- Moving clamp of a breaker terminal: a screw draws it forward, and it presses the wire against a fixed copper plate.
- Four per breaker, 4,000,000 a year.
- Datum: the screw's axis at the plate's front face. B is back, E towards the case's end, in mm.
- Plate: 1 thick, 4.8 wide, from B 0 to 1. The wire lies behind it: up to 16 mm², 5.1 across, or a comb pin 4 x 1.5.
- Screw: M3.5 x 0.6. It turns without moving along; 1.2 N·m gives about 1,700 N.
- Wire mouth in the case's end: B 0.8 to 8, 5.6 wide. It must be clear when the clamp is open. When closed, no wire may slip in behind the clamp.
- Track: 7.6 wide, E -4.2 to 4.1, from B -9.45 to 9. Travel is 7.
- A pocket at E 2.8 to 4.2 runs back to B 14.8.
- Air: -25 to 60 °C.

The clamp must open 7 mm, pull with 1,700 N and hide the mouth behind it. One folded steel blank does all three, at a price that suits four million a year.

- **Box:** 7.4 mm wide and 8 mm long in 1 mm steel, 5.4 mm wide inside for a 5.1 mm wire.
- **Threaded front:** the strip's two ends overlap, and the M3.5 thread runs through both. That gives 2 mm, or 3.3 turns, where one layer would give 1.7. The screw also ties the laps, so the box cannot unfold.
- **Shutter:** a tongue 4.2 mm wide reaches 5.5 mm behind the floor. With the clamp closed it covers the mouth to B 7.5.
- **Floor:** reliefs beside the shutter leave 6.4 mm joined to the sides. The elastic sum is 1,700 × 5.4 / 8 / (6.4 / 6), some 1,100 MPa, so the floor may bow; to be tested.

It is case hardened for the thread, and zinc plated.

The model, in FreeCAD:

```python
"""Cage. The screw's thread runs through both laps. The shutter covers the mouth behind the cage as it closes.

The origin is the brief's datum: X is B, and Z is -E, away from the case's end. Drawn open."""

from math import sin, tan
import FreeCAD as App
import Part
from FreeCAD import Vector

PLAY = 0.1
PLATE_T = 1
CAGE_T, CAGE_W, CAGE_LONG, CAGE_R, CAGE_OPEN, CAGE_LAP, SHUTTER = 1, 7.4, 8, 0.5, 7, 0.05, 5.5
CAGE_BACK = PLATE_T + CAGE_OPEN + CAGE_T
THREAD = 3.5


def outline(corners):
    """A face from corners (point, radius). The first and the last corner are sharp."""
    edges = []
    at = corners[-1][0]
    for i, (p, r) in enumerate(corners):
        if r == 0:
            edges.append(Part.LineSegment(at, p).toShape())
            at = p
            continue
        u = (corners[i - 1][0] - p).normalize()
        v = (corners[i + 1][0] - p).normalize()
        half = u.getAngle(v) / 2
        start, stop = p + u * (r / tan(half)), p + v * (r / tan(half))
        middle = p + (u + v).normalize() * (r / sin(half) - r)
        edges.append(Part.LineSegment(at, start).toShape())
        edges.append(Part.Arc(start, middle, stop).toShape())
        at = stop
    return Part.Face(Part.Wire(edges))


CAGE_X, CAGE_Y = (CAGE_W - CAGE_T) / 2, -PLAY - CAGE_T / 2
CAGE_PATH = [(CAGE_Y, CAGE_X - CAGE_T / 2 - 0.35), (CAGE_Y, -CAGE_X), (CAGE_BACK - CAGE_T / 2, -CAGE_X), (CAGE_BACK - CAGE_T / 2, CAGE_X),
             (CAGE_Y - CAGE_T - CAGE_LAP, CAGE_X), (CAGE_Y - CAGE_T - CAGE_LAP, -CAGE_X)]


def skin(path, thick, radius):
    """The corners of a bent strip's left face."""
    ways = [(Vector(*b) - Vector(*a)).normalize() for a, b in zip(path, path[1:])]
    corners = []
    for i, point in enumerate(path):
        a, b = ways[max(i - 1, 0)], ways[min(i, len(ways) - 1)]
        p = Vector(*point) + Vector(0, 0, thick / 2).cross(a + b) * (1 / (1 + a.dot(b)))
        if i in (0, len(path) - 1):
            corners.append((p, 0))
        else:
            corners.append((p, radius + thick if a.cross(b).z < 0 else radius))
    return corners


def make_strip(path, thick, wide, radius):
    """A bent strip, centred on the XY plane."""
    section = outline(skin(path, thick, radius) + skin(path[::-1], thick, radius))
    return section.translated(Vector(0, 0, -wide / 2)).extrude(Vector(0, 0, wide))


SHUTTER_W, SHUTTER_ROOT = CAGE_W - 2 * (CAGE_T + CAGE_R + PLAY), CAGE_T + CAGE_R - CAGE_LONG / 2

floor, end = CAGE_BACK - CAGE_T / 2, (CAGE_T - CAGE_LONG) / 2
cage = make_strip(CAGE_PATH, CAGE_T, CAGE_LONG, CAGE_R)
cage = cage.cut(Part.makeCylinder(THREAD / 2, 3 * CAGE_T, Vector(CAGE_Y - 2 * CAGE_T, 0, 0), Vector(1, 0, 0)))
cage = cage.cut(Part.makeBox(CAGE_T + CAGE_R + PLAY, 2 * CAGE_W, SHUTTER_ROOT + PLAY + CAGE_LONG / 2,
                             Vector(CAGE_BACK - CAGE_T - CAGE_R - PLAY, -CAGE_W, -CAGE_LONG / 2)))
shutter = make_strip([(floor, 0), (floor, end), (CAGE_BACK + SHUTTER, end)], CAGE_T, SHUTTER_W, CAGE_R)
shutter.rotate(Vector(0, 0, 0), Vector(1, 0, 0), 90)

result = cage.fuse(shutter).removeSplitter()
Part.show(result)
```
